- This lever turns a steering servo's rotation into the pull of two tie rods.
- Datum: the servo's vertical axis. Its shaft points down and ends in a 14 mm square, 15.5 long, below a round shoulder. An M5 screw with a 24 mm washer closes the end.
- Tie rods: their eyes, 22 across, sit above the arm on M8 screws, 94.3 behind the datum and 14 to each side.
- Torque: 40 N m, with peaks of 80.
- Motion: 25 degrees each way must be free.
- A steel plate stands 45 to 49.8 behind the datum. The arm passes through its window, 96 wide and 50 high. The window's sides should stop the arm just after 25 degrees.
- Open to road spray from below.
- 100 a year.

Strength is not the issue. At the square, 80 N m on a section modulus of about 3,600 mm³ gives 22 MPa, so mild steel S235 will do.

The drive sets the thickness. The servo's square is 15.5 long, so I use 15.88 plate. The end washer then clamps the arm against the shoulder and does not bottom on the shaft.

The window sets the waist. At 38 wide, the arm swings its 25 degrees, and the start of its flare meets the window's side at about 26. A separate stop is not needed.

Behind the window it widens to 56. That leaves 14 from each tie-rod hole's centre to the side and 13 to the end.

The outline is laser-cut. The square starts as a 13.5 drilled hole and is broached to 14, which gives true flats through the thick plate. The two M8 holes are tapped through. Zinc plating keeps the spray off, with the fits masked.

CAD program (OpenSCAD, mm):

```openscad
// Drop arm.

$fn = 96;

WHEELBASE = 680;
T16 = 15.88;
KINGPIN_X = 240;
STEERING_L = 100;
TIE_X = 14;
ACKERMANN = atan2(KINGPIN_X, WHEELBASE);  // the steering arms at the front wheels aim at the middle of the rear axle; the tie rods' inner ends lie as far back as their outer ones
TIE_Y = STEERING_L * cos(ACKERMANN);
SERVO_SQUARE = 14;
TIE_THREAD = 8;  // M8, tapped through
eps = 0.1;

// A symmetric outline from its half at +x, which runs from the front (-y).
function both(half) =
    concat(half, [for (i = [len(half) - 1 : -1 : 0]) [-half[i].x, half[i].y]]);

// The arc that rounds the corner p between its neighbours a and b.
function corner(a, p, b, r) =
    let (
        u = (a - p) / norm(a - p),
        v = (b - p) / norm(b - p),
        half = acos(u * v) / 2,
        centre = p + (u + v) / norm(u + v) * r / sin(half),
        start = p + u * r / tan(half) - centre,
        end = p + v * r / tan(half) - centre,
        from = atan2(start.y, start.x),
        turn = atan2(cross(start, end), start * end),
        n = ceil(abs(turn) / 360 * $fn)
    )
    [for (i = [0 : n]) centre + r * [cos(from + turn * i / n), sin(from + turn * i / n)]];

// A polygon with rounded corners: one radius for each corner.
module outline(points, radius) {
    n = len(points);
    polygon([
        for (i = [0 : n - 1])
            each corner(points[(i + n - 1) % n], points[i], points[(i + 1) % n], radius[i])
    ]);
}

difference() {
    linear_extrude(T16)
        outline(
            both([[19, -20], [19, 60], [TIE_X + 14, TIE_Y - 10], [TIE_X + 14, TIE_Y + 13]]),
            [18, 20, 10, 10, 10, 10, 20, 18]
        );

    // Tapped holes for the tie rods
    for (s = [1, -1])
        translate([s * TIE_X, TIE_Y, -eps])
            cylinder(d = TIE_THREAD, h = T16 + 2 * eps);

    // Square for the servo shaft
    translate([-SERVO_SQUARE / 2, -SERVO_SQUARE / 2, -eps])
        cube([SERVO_SQUARE, SERVO_SQUARE, T16 + 2 * eps]);
}
```
